Customers' tracks differ in weight, and a vibratory feeder only works when its springs ring just above the magnet's 100 pulls a second. This part is the exchangeable share of the stiffness. It lies flat against a permanent leaf spring, between the counter mass and the moving top, and should add about 270 N/mm.

It is clamped at two rows 52 mm apart, each with two M5 screws at 19 mm pitch under clamps 36 mm wide and 14 mm high. The top end swings 0.25 mm each way, square to the leaf, without a break. The screws leave room for 3 mm of thickness. There are two in a drive, 3,000 a year, plus sets of other stiffness for lighter tracks. It works dry.

Stiffness follows thickness cubed, so sheet thickness is the natural thing to vary: one outline, routed from G10 glass-epoxy sheet of several gauges, covers the range without tooling. This one is 3 mm, the most that the screws allow.

The outline is 66 x 36 mm with 2 mm corners and 5.5 mm drilled holes. The clamps leave 38 mm free. A slot 33 x 5 mm down the middle leaves 31 mm of working width, and 18,000 x 31 x 3³/38³ = 275 N/mm. Without the slot it would be 319 N/mm. The slot has round ends and stops 2.5 mm short of each clamp, so the clamped areas stay whole.

Bending stress at 0.25 mm is 3 x 18,000 x 3 x 0.25/38² = 28 MPa, modest for a laminate that never rests.

The model, in CadQuery:

```python
"""Tuning leaf spring."""

import cadquery as cq

CLEAR = 5.5  # ISO 273, for M5
ROWS = (0, 27, 79)  # the permanent leaf's screw rows, from y = 0 at the drive's base; this leaf takes the last two, counter mass and moving top
LEAF_W = 36
LEAF_PITCH = 19
TUNING_T, TUNING_SLOT = 3, (33, 5)
CLAMP_H = 14
CLAMP_R = 2
rows = ROWS[1:]
thickness = TUNING_T
width = LEAF_W
pitch = LEAF_PITCH
slot = TUNING_SLOT
middle = (rows[0] + rows[-1]) / 2

result = (
    cq.Workplane("XY", origin=(0, middle, 0))
    .rect(width, rows[-1] - rows[0] + CLAMP_H)
    .extrude(thickness)
    .edges("|Z")
    .fillet(CLAMP_R)
    .faces(">Z")
    .workplane(origin=(0, middle, thickness))
    .slot2D(*slot, angle=90)
    .cutThruAll()
    .faces(">Z")
    .workplane(origin=(0, 0, thickness))
    .pushPoints([(x, y) for y in rows for x in (-pitch / 2, pitch / 2)])
    .hole(CLEAR)
)
```
